Anyone near a robotic mower must be able to stop it with one slap on this red button, in rain or after years of sun. It sits in a well of 63 x 41 mm centred on a switch; from the well's floor, the switch's 7 mm plunger ends 12 mm up, opens its contacts after 1.5 mm and reaches its end at 4 mm, inside a coil spring of 25 mm outside and 22 mm inside diameter that pushes up with about 6 N at 16.5 mm length. A recess 37 mm wide, as deep as the well, runs from it to 34 mm behind the switch. At the recess's sides, pivot pockets 4.9 mm wide and 47 mm apart at their ends lie 30 mm behind the switch and 5.5 mm up, closed by a bar whose underside is 8 mm up; 15,000 buttons are needed a year.

A cap guided straight down could tilt and jam when hit on one edge. This one swings on two 4.6 mm trunnions at the end of a 36 mm wide tongue, so a press anywhere turns it the same way. Close to the hinge it needs about three times the force, since the lever is 10 mm and not 30.

The rim stands 5.5 mm above the floor. The front edge, 50 mm from the hinge, lands there after 6.3 degrees. The plunger has then moved 3.3 mm: well past 1.5, and short of its end at 4. A hard slap goes into the well's floor, not into the switch.

Under the roof a cross of 1.6 mm ribs presses the plunger. Its arms span 21.4 mm and centre the spring as well. The tongue's top rests against the bar and sets the upper position.

ASA keeps its red outdoors. The mould parts at the rim, level with the trunnions' axis, so they need no slides.

The part in FreeCAD (millimetres):

```python
"""Stop button."""

import math
import FreeCAD as App
import Part
from FreeCAD import Vector

THIN = 2.5
CROWN_Z = 238
STOP_Y, STOP_W, STOP_L, STOP_FLOOR, STOP_TOP = 64, 62, 40, 230, 249
HINGE_Y, HINGE_Z, HINGE_D, HINGE_W, TRUNNION_L = 94, 235.5, 4.6, 36, 5  # the button swings on two trunnions at the end of its tongue
STOP_COIL = (25, 1.4)


def tan(angle):
    return math.tan(math.radians(angle))


def polar(r, angle, at=(0, 0)):
    return at[0] + r * math.cos(math.radians(angle)), at[1] + r * math.sin(math.radians(angle))


def oblong(x0, x1, y0, y1, r=0):
    return x0, x1, y0, y1, r


def contour(plan, inset, z):
    """A polygon with round corners, moved inward by inset."""
    x0, x1, y0, y1, r = plan
    x0, x1, y0, y1 = x0 + inset, x1 - inset, y0 + inset, y1 - inset
    if not r:
        return Part.makePolygon([Vector(x, y, z) for x, y in ((x0, y0), (x1, y0), (x1, y1), (x0, y1), (x0, y0))])
    r -= inset
    corners = []
    for x, y, start in ((x0 + r, y0 + r, 180), (x1 - r, y0 + r, 270), (x1 - r, y1 - r, 0), (x0 + r, y1 - r, 90)):
        corners.append([Vector(*polar(r, start + a, (x, y)), z) for a in (0, 45, 90)])
    edges = []
    for c, d in zip(corners, corners[1:] + corners[:1]):
        edges.append(Part.Arc(*c).toShape())
        edges.append(Part.LineSegment(c[-1], d[0]).toShape())
    return Part.Wire(edges)


def prism(plan, z0, z1, draft=1, inset=0):
    """The plan at z0, drawn to z1; it narrows on the way by the draft."""
    return Part.makeLoft([contour(plan, inset, z0), contour(plan, inset + abs(z1 - z0) * tan(draft), z1)], True, True)


def round_top(shape, r, z):
    """Fillet the edges that lie at height z."""
    return shape.makeFillet(r, [e for e in shape.Edges if abs(e.CenterOfMass.z - z) < 0.01])


def stop_plan():
    return oblong(-STOP_W / 2, STOP_W / 2, -STOP_L / 2, STOP_L / 2, 15)


BUTTON_RIM, BUTTON_ROOF, PLUNGER_TOP = HINGE_Z - STOP_FLOOR, STOP_TOP - STOP_FLOOR - THIN, 12

hinge, reach = HINGE_Y - STOP_Y, STOP_COIL[0] / 2 - STOP_COIL[1] - 0.4

button = round_top(prism(stop_plan(), BUTTON_RIM, BUTTON_ROOF + THIN, 3), 5, BUTTON_ROOF + THIN)
tongue = prism(oblong(-HINGE_W / 2, HINGE_W / 2, STOP_L / 2 - 3, hinge), BUTTON_RIM, CROWN_Z - STOP_FLOOR)
trunnions = Part.makeCylinder(HINGE_D / 2, HINGE_W + 2 * TRUNNION_L,
                              Vector(-HINGE_W / 2 - TRUNNION_L, hinge, BUTTON_RIM), Vector(1, 0, 0))
button = button.fuse(tongue).removeSplitter()
button = button.fuse(trunnions).removeSplitter()

room = prism(stop_plan(), BUTTON_RIM, BUTTON_ROOF, 3, 2.2)
button = button.cut(round_top(room, 2.8, BUTTON_ROOF))

# A cross presses the switch and centres the spring
cross = [prism(plan, PLUNGER_TOP, BUTTON_ROOF + 1, -0.6)
         for plan in (oblong(-reach, reach, -0.8, 0.8), oblong(-0.8, 0.8, -reach, reach))]
button = button.multiFuse(cross).removeSplitter()

result = button
Part.show(result)
```
